- This tyre drives ferrite blanks along a rail from below, while a second wheel presses on them from above.
- Datum: the wheel's axis. The tyre sits on a steel rim, 139.9 in diameter and 36 wide.
- The blanks' hollow underside has a radius of 40 across the row, and its top is 84.5 above the axis. The arc is 46.6 wide between the flat edges.
- The rails' ends are hollowed to a radius of 87 about a point 5 above the axis. The wheel can be raised by those 5.
- Pinch: 1,500 N. The tyre should push with 600 N, which takes a friction of 0.4. In a jam the friction may double, to 1,200 N.
- Speed: 1 to 9.5 rpm.
- It runs in coolant with abrasive ferrite sludge, and the blanks are brittle.
- Quantity: 40 a year.

Brittle blanks need a soft grip, and the sludge calls for a material that resists abrasion, so the tyre is polyurethane. It is turned from a cast tube, since 40 a year do not pay for a mould.

Across its width the tread is an arc of radius 40, like the hollow it drives. A straight tread would touch only with its two edges. The radius is 85 in the middle and falls by 4.3 to the sides. With the blank at 84.5, the tyre is pressed in by 0.5. When the wheel is raised by 5, it still clears the rails by 2.

The width is 36, as on the rim, which keeps the tread inside the 46.6 mm arc and off the blank's edges. The 140 bore leaves 0.05 all round for adhesive. In a jam the bond carries 1,200 x 85/70 = 1,460 N on 15,000 mm², about 0.1 MPa.

The part in build123d (millimetres):

```python
"""Lower tyre."""

import math
from build123d import *

WORK_RO = 50
WORK_RI = 40
FEED_R = 85
TYRE_W = 36
RIM_D = 140


def form_rim(radius, width, bore, concave, land=0):
    """A disc whose rim has the work's outer arc (concave) or its inner arc, with that radius in the middle and a land at each side."""
    arc, half = WORK_RO if concave else WORK_RI, width / 2
    sag = arc - math.sqrt(arc ** 2 - half ** 2)
    edge = radius + (sag if concave else -sag)
    side = [(edge, half)] * (land > 0) + [(edge, half + land), (bore / 2 + 1, half + land), (bore / 2, half + land - 1)]
    with BuildSketch(Plane.XZ, mode=Mode.PRIVATE) as sketch:
        with BuildLine():
            Polyline(side + [(r, -z) for r, z in reversed(side)])
            ThreePointArc((edge, -half), (radius, 0), (edge, half))
        make_face()
    revolve(sketch.sketch, Axis.Z)


concave = False

with BuildPart() as part:
    form_rim(FEED_R, TYRE_W, RIM_D, concave)

result = part.part
```
